A prosthetic wrist turns on two ball bearings, 21 mm outside, that drop into a housing from its end face; 23 mm beside their axis a spherical joint's ring, 14 mm outside, floats 2 mm either way toward and away from them. We need the part that closes this face and keeps both in when the hand is pulled with up to 340 N. A 14 mm neck turns through it on the bearing axis, and an 8 mm neck moves with the floating ring. Two stop posts, 6 mm across with M3 screws into the housing, stand on its outside 13.3 mm from the bearing axis, 94.8° to either side of the direction away from the ring, or at 70.8° for a shorter range. The bearing neck's 17 mm collar turns 2.4 mm from the housing's face, and the other neck's 17 mm collar can come within 2 mm of it. It's worn next to the arm; 150 a year.

The turning collar leaves 2.4 mm, so I take 2 mm sheet and keep 0.4 mm clear. It is 7075, laser-cut, then drilled and countersunk in a jig and anodised.

A 19 mm window leaves a 1 mm lip all round on the 21 mm bearing ring. The floating ring gets a slot 12 mm wide that is drawn out by its 4 mm of travel, so 1 mm holds it on both sides wherever it stands.

The stop posts' screws already clamp the plate on both sides of the bearing. Two more M3 screws go into the web between the windows, 5.3 mm to either side of the centre line. Their heads are sunk flush, because the floating collar can pass over them. The stop holes are only 3.1 mm, which keeps the posts in place, and all four are drilled so that the range can be changed later. The outline simply wraps the two seats and the stop screws.

CAD program (CadQuery, mm):

```python
"""Keeper plate. It bears all round on the lower bearing's outer ring, takes a pull on the hand, and keeps the radius's ball joint in its slot.

ULNA is the bearing axis, 12 mm from the origin toward -x; RADIUS is the middle of the floating ring's travel, 11 mm toward +x.
z = 0 is the plate's outside, with the sunk heads; z = 2 lies on the housing's face.
"""

import math
import cadquery as cq

CLEAR = {2: 2.4, 2.5: 2.9, 3: 3.4, 4: 4.5}  # ISO 273 medium
PIVOT_D = 3
ULNA = (-12, 0)
RADIUS = (11, 0)
BALL_JOINT_RING = (14, 4)
FLOAT = 2
WRIST_BEARING = (12, 21, 5)
LIP = 1
SEAT_WALL = 1.5
KEEPER_THICK = 2
KEEPER_SCREWS = [(0.4, 5.3), (0.4, -5.3)]
SCREW_LOBE = 2.7
WRIST_RANGE, STOP_R, STOP_SLEEVE, STOP_STEP = (-30, 120), 13.3, (6, 5), 24
STOP_ANGLE = (WRIST_RANGE[1] - WRIST_RANGE[0]) / 2 + math.degrees(math.asin((PIVOT_D + STOP_SLEEVE[0]) / 2 / STOP_R))


def polar(r, degrees, about=(0, 0)):
    return about[0] + r * math.cos(math.radians(degrees)), about[1] + r * math.sin(math.radians(degrees))


def outline(discs):
    """The closed wire that a taut band makes anticlockwise round discs (x, y, r)."""
    normals = [math.degrees(math.atan2(b[1] - a[1], b[0] - a[0]) - math.acos((a[2] - b[2]) / math.dist(a[:2], b[:2]))) for a, b in zip(discs, discs[1:] + discs[:1])]
    band = cq.Workplane("XY")
    for k, (x, y, r) in enumerate(discs):
        came = normals[k - 1]
        turn = (normals[k] - came) % 360
        start, middle, end = (polar(r, came + turn * t, (x, y)) for t in (0, 0.5, 1))
        band = band.lineTo(*start) if k else band.moveTo(*start)
        band = band.threePointArc(middle, end)
    return band.close()


SUNK_D = 6.72

STOP_PLACES = [polar(STOP_R, 180 + way * (STOP_ANGLE - less), ULNA) for less in (0, STOP_STEP) for way in (1, -1)]  # angles from the direction away from the floating ring; the second pair is for the shorter range
LIP_D = WRIST_BEARING[1] - 2 * LIP
RADIUS_BOSS = BALL_JOINT_RING[0] / 2 + SEAT_WALL
NECK_SLOT = BALL_JOINT_RING[0] - 2 * LIP


def housing_end():
    """The discs round both seats and the stop screws."""
    ulna, radius = (*ULNA, WRIST_BEARING[1] / 2 + SEAT_WALL), (RADIUS[0] + FLOAT, RADIUS[1], RADIUS_BOSS)
    upper = [(*at, SCREW_LOBE) for at in STOP_PLACES[1::2]]
    return [radius, *upper, ulna, *((x, -y, r) for x, y, r in upper[::-1])]


plate = (
    outline(housing_end())
    .extrude(KEEPER_THICK)
    .pushPoints([ULNA])
    .circle(LIP_D / 2)
    .cutThruAll()
    # drawn out by the float of the radius's ball joint; in this plate only the joint's neck moves in it
    .pushPoints([RADIUS])
    .slot2D(NECK_SLOT + 2 * FLOAT, NECK_SLOT)
    .cutThruAll()
    .pushPoints(STOP_PLACES)
    .circle(3.1 / 2)
    .cutThruAll()
)

# sunk M3 screws, from the plate's outside
outside = cq.Workplane(cq.Plane(origin=(0, 0, 0), xDir=(1, 0, 0), normal=(0, 0, -1)))
plate = (
    plate.copyWorkplane(outside)
    .pushPoints([(x, -y) for x, y in KEEPER_SCREWS])
    .cskHole(CLEAR[3], SUNK_D, 90)
)

result = plate
```
